Please draw the right arm of a toy astronaut, seen from outside as a suited arm with a bent elbow and a gloved hand held forward. Only the shoulder moves: it rocks 7.5 degrees each way. Elbow and fingers are for looks.

Datum in mm: the shoulder axis, x forward, y up, z to the right from the toy's middle, at mid-swing. The arm is carried by a key that starts at z 21.9 and is 5.5 long, 3.4 along x and 2.8 along y, with its upper front corner cut off by 0.9. A child pushes the arm on by hand, with no tool or glue, and it should stay on and not rattle.

The body's flank is at z 21.5. The helmet overhangs from y 7.5. Nothing may pass z 35. Keep it light, since a weak solar motor swings it. Volume is 100,000 a year.

As nothing bends, the whole arm is one ABS moulding, drawn along the shoulder axis, with all the detail on the outer side. The shoulder is a drum of 6.2 mm radius, which clears the helmet by 1.3 mm. The elbow is a smaller drum 14.8 mm away, and the hand is a flat paddle with a thumb, four fingers and creases that run out on its back. The domes end at z 30.8.

Both drums are hollow from the inside with walls of 1.2 to 1.8 mm, which saves weight and limits sink marks, though the shoulder's dome is still 3.1 mm thick at the socket's end. A solid hand would be thicker still, 3.8 mm or over twice those walls, and its back would sink. So it has a pocket from the inside, 2 mm deep and at least 1.1 mm in from the hand's outline. That leaves 1.8 mm, and 0.8 to 1 mm under the creases. The pocket stops 0.1 mm short of the elbow drum and leans away from it: the drum narrows outward, and a pocket that followed it would catch in the mould. The wall there and the fingertips stay a little thicker, up to 2.2 mm. A solid upper arm would be 3.3 mm thick between the drums and would sink as well. It has a pocket from the inside too, 1.5 mm deep, nearly from drum to drum and 1.3 mm in from its two sides, which also leaves 1.8 mm.

In the shoulder stands a boss with the socket. A plain press fit all round would vary too much for a child's hand. The socket is instead 0.05 mm clear of the key on each side, and one small crush rib in each of its four walls bites 0.04 mm. I estimate 30 N to push it on, to be tested. The ribs start 1 mm in, so the key enters straight. The cut corner allows one way round only.

The model, in FreeCAD:

```python
"""Right arm."""

import math
import FreeCAD as App
import Part
from FreeCAD import Vector

WALL = 1.3
DRAFT, RIB_DRAFT = 1.0, 0.6
PLAY = 0.2  # how far the drums draw in toward the body, on the radius
GAP = 0.1  # the socket's clearance, both sides together; also small steps elsewhere
GRIP = 0.08
LEAD = 0.3  # lead-in chamfers
EDGE = 0.3
ARM_IN, ARM_PARTING, ARM_OUT, DOME_H, LEDGE = 21.9, 23.3, 28.6, 2.2, 0.7
SHOULDER_R, ELBOW_R, DRUM_TAPER, DRUM_BELLY = 6.2, 5.6, 0.9, 0.15
UPPER_ARM_L, UPPER_ARM_ANGLE, UPPER_ARM_W, UPPER_ARM_T = 14.8, 28.5, 5.2, 2.2
HAND_ANGLE = -28.0
PALM, PALM_T = [(1.0, 0.3), (10.4, 5.3), (11.6, 2.8), (9.8, -5.0), (4.6, -5.4), (1.0, -4.4)], 3.8  # its upper corner is the thumb
PALM_R, PALM_ROUND = 1.5, 1.2
FINGER_W, FINGER_T, FINGER_PITCH, FINGER_ROOT, FIRST_FINGER = 2.5, 3.5, 2.0, 6.0, 2.3
FINGER_TIPS = (12.5, 12.3, 11.6, 10.6)
CREASE_L, CREASE_DEPTH, CREASE_ANGLE = 4.5, 0.9, 35.0
HAND_CORE, HAND_CORE_H = [(3.0, -0.1), (9.4, 3.2), (12.0, 1.7), (10.0, -3.6), (4.7, -4.1), (3.0, -3.6)], 2.0  # its left end lies within the elbow drum
UPPER_ARM_CORE_H, CORE_R = 1.5, 0.5
KEY_W = 3.4
KEY_T = 2.8
KEY_L = 5.5
KEY_CORNER = 0.9
CRUSH_D, CRUSH_START = 0.8, 1.0

ORIGIN, UP = Vector(0, 0, 0), Vector(0, 0, 1)


def polar(length, angle):
    return Vector(length * math.cos(math.radians(angle)), length * math.sin(math.radians(angle)), 0)


def lean(length, angle):
    return length * math.tan(math.radians(angle))


def cap_radius(base, height):
    return (base ** 2 + height ** 2) / (2 * height)


ELBOW_AT = polar(UPPER_ARM_L, UPPER_ARM_ANGLE - 90)


def outline(points, z=0.0, radius=0.0, inset=0.0):
    """A convex outline at height z, with round corners if there is a radius, drawn in by the inset."""
    points = [Vector(x, y, z) for x, y in points]
    corners = []
    for before, at, after in zip(points[-1:] + points[:-1], points, points[1:] + points[:1]):
        u, v = (before - at).normalize(), (after - at).normalize()
        half, inward = u.getAngle(v) / 2, (u + v).normalize()
        corner = at + inward * (inset / math.sin(half))
        r = radius - inset if radius else 0.0
        reach = r / math.tan(half)
        corners.append((corner + u * reach, corner + inward * (r / math.sin(half) - r), corner + v * reach))
    if not radius:
        tips = [middle for _, middle, _ in corners]
        return Part.makePolygon(tips + tips[:1])
    edges = []
    for (start, middle, end), following in zip(corners, corners[1:] + corners[:1]):
        edges.append(Part.Arc(start, middle, end).toShape())
        edges.append(Part.LineSegment(end, following[0]).toShape())
    return Part.Wire(edges)


def rect(x0, x1, y0, y1):
    return [(x0, y0), (x1, y0), (x1, y1), (x0, y1)]


def drafted(points, z, amount, radius, taper):
    """An outline at height z, raised along Z with draft."""
    rim = outline(points, z, radius)
    top = outline(points, z + amount, radius, lean(amount, taper))
    return Part.makeLoft([rim, top], True, True)


def round_top(shape, top, radius):
    return shape.makeFillet(radius, [e for e in shape.Edges if e.CenterOfMass.z > top - 0.01])


def dome_arc(base, z):
    """The arc of a dome, from its rim up to the axis."""
    r = cap_radius(base, DOME_H)
    half = math.asin(base / r) / 2
    middle = Vector(r * math.sin(half), 0, z + DOME_H - r + r * math.cos(half))
    return Part.Arc(Vector(base, 0, z), middle, Vector(0, 0, z + DOME_H)).toShape()


def drum(radius):
    """A joint's barrel, with a dome inside a narrow ledge."""
    rim, base = radius - DRUM_TAPER, radius - DRUM_TAPER - LEDGE
    start, end = Vector(radius, 0, ARM_PARTING), Vector(rim, 0, ARM_OUT)
    chord = end - start
    outward = Vector(chord.z, 0, -chord.x).normalize()
    belly = (start + end) * 0.5 + outward * DRUM_BELLY
    belly_r = cap_radius(chord.Length / 2, DRUM_BELLY)
    centre = belly - outward * belly_r
    # The rounded edge between the belly and the ledge
    z = ARM_OUT - EDGE
    edge_at = Vector(centre.x + math.sqrt((belly_r - EDGE) ** 2 - (z - centre.z) ** 2), 0, z)
    side = (edge_at - centre).normalize()
    edge_start, edge_end = edge_at + side * EDGE, edge_at + UP * EDGE
    edge_middle = edge_at + (side + UP).normalize() * EDGE
    lower = Part.makePolygon([Vector(0, 0, ARM_OUT + DOME_H), Vector(0, 0, ARM_IN), Vector(radius - PLAY, 0, ARM_IN), start])
    profile = Part.Wire(lower.Edges + [
        Part.Arc(start, belly, edge_start).toShape(),
        Part.Arc(edge_start, edge_middle, edge_end).toShape(),
        Part.LineSegment(edge_end, Vector(base, 0, ARM_OUT)).toShape(),
        dome_arc(base, ARM_OUT),
    ])
    return Part.Face(profile).revolve(ORIGIN, UP, 360)


def drum_core(radius):
    """The hollow in a barrel."""
    mouth, top = radius - WALL - GAP, ARM_OUT + DOME_H - WALL
    corner = Vector(mouth - DRUM_TAPER, 0, ARM_OUT - WALL)
    lower = Part.makePolygon([Vector(0, 0, top), Vector(0, 0, ARM_IN), Vector(mouth, 0, ARM_IN), corner])
    profile = Part.Wire(lower.Edges + [dome_arc(corner.x, corner.z)])
    return Part.Face(profile).revolve(ORIGIN, UP, 360)


def key_section(clearance=0.0):
    """An oblong with one corner cut off: an arm goes on one way only, and on its own side of the toy."""
    w, t = KEY_W / 2 + clearance, KEY_T / 2 + clearance
    return [(-w, -t), (w, -t), (w, t - KEY_CORNER), (w - KEY_CORNER, t), (-w, t)]


def key_socket():
    """The room for the key, with a lead-in; a crush rib in each of its four walls grips the key."""
    x, y = (KEY_W - GRIP + CRUSH_D) / 2, (KEY_T - GRIP + CRUSH_D) / 2
    room = Part.Face(outline(key_section(GAP / 2))).extrude(Vector(0, 0, KEY_L + LEAD))
    room = room.fuse(drafted(key_section(GAP / 2 + LEAD), 0, 2 * LEAD, 0, 30)).removeSplitter()
    for at in [(x, 0), (-x, 0), (0, y), (0, -y)]:
        room = room.cut(Part.makeCylinder(CRUSH_D / 2, KEY_L, Vector(at[0], at[1], CRUSH_START)))
    return room


def digit(root, tip, width, thickness):
    """A finger along X, with round ends about root and tip."""
    low, high = width / 2, width / 2 - lean(thickness, 2)
    up = Vector(0, 0, thickness)
    section = Part.makePolygon([
        root + Vector(0, -low, 0), root + Vector(0, low, 0),
        root + up + Vector(0, high, 0), root + up + Vector(0, -high, 0),
        root + Vector(0, -low, 0),
    ])
    body = Part.Face(section).extrude(tip - root)
    for end, turn in ((root, 90), (tip, -90)):
        body = body.fuse(Part.makeCone(low, high, thickness, end, UP, 180).rotated(end, UP, turn))
    return round_top(body.removeSplitter(), root.z + thickness, 0.4 * width)


def hand():
    top = ARM_PARTING + PALM_T
    part = round_top(drafted(PALM, ARM_PARTING, PALM_T, PALM_R, 2 * DRAFT), top, PALM_ROUND)
    for k, tip in enumerate(FINGER_TIPS):
        y = FIRST_FINGER - k * FINGER_PITCH
        finger = digit(Vector(FINGER_ROOT, y, ARM_PARTING), Vector(tip, y, ARM_PARTING), FINGER_W, FINGER_T - GAP * k)
        part = part.fuse(finger).removeSplitter()
    # The creases between the fingers run out on the back of the hand
    half = lean(2 * CREASE_DEPTH, CREASE_ANGLE)
    for k, tip in enumerate(FINGER_TIPS[1:]):
        x, y, way = tip - CREASE_L, FIRST_FINGER - (k + 0.5) * FINGER_PITCH, Vector(CREASE_L, 0, -CREASE_DEPTH)
        vee = [
            Vector(x, y, top + GAP),
            Vector(x, y + half, top + GAP + 2 * CREASE_DEPTH),
            Vector(x, y - half, top + GAP + 2 * CREASE_DEPTH),
        ]
        crease = Part.Face(Part.makePolygon(vee + vee[:1]))
        part = part.cut(crease.extrude(way * (1 + FINGER_W / 2 / way.Length)))
    return part


def hand_core():
    """The pocket in the hand; it leans away from the elbow drum, so that it draws toward the body."""
    pocket = drafted(HAND_CORE, ARM_PARTING, HAND_CORE_H, CORE_R, RIB_DRAFT)
    r = ELBOW_R + GAP
    return pocket.cut(Part.makeCone(r, r + lean(PALM_T, RIB_DRAFT), PALM_T, Vector(0, 0, ARM_PARTING)))


def upper_arm_core():
    """The pocket in the upper arm between the drums; X points from the shoulder to the elbow."""
    half = UPPER_ARM_W / 2 - EDGE - WALL
    section = rect(SHOULDER_R + GAP, UPPER_ARM_L - ELBOW_R - GAP, -half, half)
    return drafted(section, ARM_IN, EDGE + UPPER_ARM_CORE_H, CORE_R, RIB_DRAFT)


def upper_arm():
    """The upper arm; X points from the shoulder to the elbow."""
    half, back = UPPER_ARM_W / 2, ARM_IN + EDGE
    right, left = Vector(0, half, ARM_PARTING), Vector(0, -half, ARM_PARTING)
    arc = Part.Arc(right, Vector(0, 0, ARM_PARTING + UPPER_ARM_T), left).toShape()
    lower = Part.makePolygon([left, Vector(0, EDGE - half, back), Vector(0, half - EDGE, back), right])
    return Part.Face(Part.Wire([arc] + lower.Edges)).extrude(Vector(UPPER_ARM_L, 0, 0))


def make_right_arm():
    part = upper_arm().rotated(ORIGIN, UP, UPPER_ARM_ANGLE - 90)
    part = part.fuse(drum(SHOULDER_R)).removeSplitter()
    part = part.fuse(drum(ELBOW_R).translated(ELBOW_AT)).removeSplitter()
    part = part.fuse(hand().rotated(ORIGIN, UP, HAND_ANGLE).translated(ELBOW_AT)).removeSplitter()
    part = part.cut(drum_core(SHOULDER_R))
    part = part.cut(drum_core(ELBOW_R).translated(ELBOW_AT))
    # Pockets against sink marks on the outer side
    part = part.cut(hand_core().rotated(ORIGIN, UP, HAND_ANGLE).translated(ELBOW_AT))
    part = part.cut(upper_arm_core().rotated(ORIGIN, UP, UPPER_ARM_ANGLE - 90))
    # Socket for the key; the top of its boss lies within the dome's wall
    boss = rect(-KEY_W / 2 - WALL, KEY_W / 2 + WALL, -KEY_T / 2 - WALL, KEY_T / 2 + WALL)
    boss_h = ARM_OUT + DOME_H - WALL - ARM_IN + GAP
    part = part.fuse(drafted(boss, ARM_IN, boss_h, WALL + EDGE, -RIB_DRAFT)).removeSplitter()
    return part.cut(key_socket().translated(Vector(0, 0, ARM_IN)))


result = make_right_arm()
Part.show(result)
```
